This deck carries the sprayer's engine (31 kg) and pump (10 kg), 200 a year. x runs rearward from the machine's datum, y right from its middle.

It lies on rails with inner faces at y ±310 and on 40 mm cross tubes centred at x 206, 402, 535 and 722. Between the rails the tank's deck ends at x 214; along each rail a tongue of it runs on to x 304, from y ±321 outward. A post stands on each rail at x 391 to 421, from y ±320 outward. On the right rail the belt guard's end wall stands at x 500 to 558, from y 318 outward.

- Engine, M8: x 370 and 470, y -164 and 64. Its oil drain is above x 338, y -50.
- Pump, M8: x 580 and 690, y 95 and 275.
- Strainer below, M6: x 635, y ±20.
- Belt guard, M6 from above, no spanner below: (490, 125), (490, 215), (568, -85), (568, 35), (500, -139), (563, -139).
- Cable and hose bundles, up to 50 mm: (470, -270), (470, 280), (660, -205), (266, 110), (262, 240), (635, -141).

On a bump, one engine foot may take 460 N.

One flat plate does it: S235, 4 mm thick, 519 × 636 mm, laser-cut with every hole in the same pass and welded to the rails and the three rear tubes. It laps each rail by 8 mm and starts 2 mm behind the tank's deck.

The feet at x 470 stand between tubes with a clear span of 93 mm. Taking a strip 100 mm wide, 460 N gives 460 × 93 / 4 = 10.7 N m over 267 mm³, or 40 MPa.

Bundles of 50 mm in rubber grommets need 56 mm holes. The closest pair leaves 12.7 mm of plate between them. The guard's six holes are 8.7 mm, for pressed-in M6 nuts, since nobody can hold a spanner below. A 76 × 120 mm window lets the oil out. The plate is too big to tumble, so its edges are broken 0.3 mm by hand.

CAD program (build123d, mm):

```python
"""Engine deck."""

from build123d import *

CLEAR = {3: 3.4, 4: 4.5, 5: 5.5, 6: 6.6, 8: 9, 10: 11, 16: 17.5}  # ISO 273 clearance holes
EDGE_BREAK = 0.3  # on cut pieces too long for the tumbler; dressed at the bench with flap disc and abrasive brush
ENGINE_DECK_T = 4
DECK_REAR = 214
LOOM_HOLES = [(470, -270), (470, 280), (660, -205), (266, 110), (262, 240), (635, -141)]  # cable and hose ways in the engine deck
GROMMET_HOLE = 56
STRAINER_X = 635
ENGINE_X = 420
ENGINE_Y = -50
ENGINE_FEET = [(x, y) for x in (-50, 50) for y in (-114, 114)]
PUMP_X = 635
PUMP_Y = 190
PUMP_FEET = [(x, y) for x in (-55, 55) for y in (-95, 85)]
BELT_GUARD_FEET = [(490, 125), (490, 215), (568, -85), (568, 35), (500, -139), (563, -139)]  # front wall, back wall, clutch hood


def rounded(corners):
    """A face through corners (x, y) or (x, y, radius)."""
    face = Face(Wire.make_polygon([c[:2] for c in corners]))
    for c in corners:
        if len(c) > 2:
            face = face.fillet_2d(c[2], [face.vertices().sort_by_distance((*c[:2], 0))[0]])
    return face


def holes(d, places):
    with Locations(*places):
        Circle(d / 2, mode=Mode.SUBTRACT)


def window(a, b, r):
    with Locations(((a[0] + b[0]) / 2, (a[1] + b[1]) / 2)):
        RectangleRounded(abs(b[0] - a[0]), abs(b[1] - a[1]), r, mode=Mode.SUBTRACT)


def break_edges(faces):
    """Breaks all edges of these faces but the screw holes', which lie under heads and nuts."""
    chamfer([edge for face in faces for edge in face.edges() if not edge.is_closed or 2 * edge.radius > CLEAR[16]], EDGE_BREAK)


CLINCH_HOLE = {4: 5.4, 5: 6.4, 6: 8.7}
STRAINER_SCREWS = [(0, -20), (0, 20)]

with BuildPart() as part:
    with BuildSketch():
        add(rounded([(DECK_REAR + 2, -318, 5), (735, -318, 5), (735, 318, 5), (DECK_REAR + 2, 318, 5)]))
        holes(GROMMET_HOLE, LOOM_HOLES)
        holes(CLINCH_HOLE[6], BELT_GUARD_FEET)
        holes(CLEAR[6], [(STRAINER_X + x, y) for x, y in STRAINER_SCREWS])
        holes(CLEAR[8], [(ENGINE_X + x, ENGINE_Y + y) for x, y in ENGINE_FEET] + [(PUMP_X + x, PUMP_Y + y) for x, y in PUMP_FEET])
        window((300, -110), (376, 10), 30)  # under the oil drain
    extrude(amount=ENGINE_DECK_T)
    break_edges(part.faces().filter_by(Plane.XY))

result = part.part
```
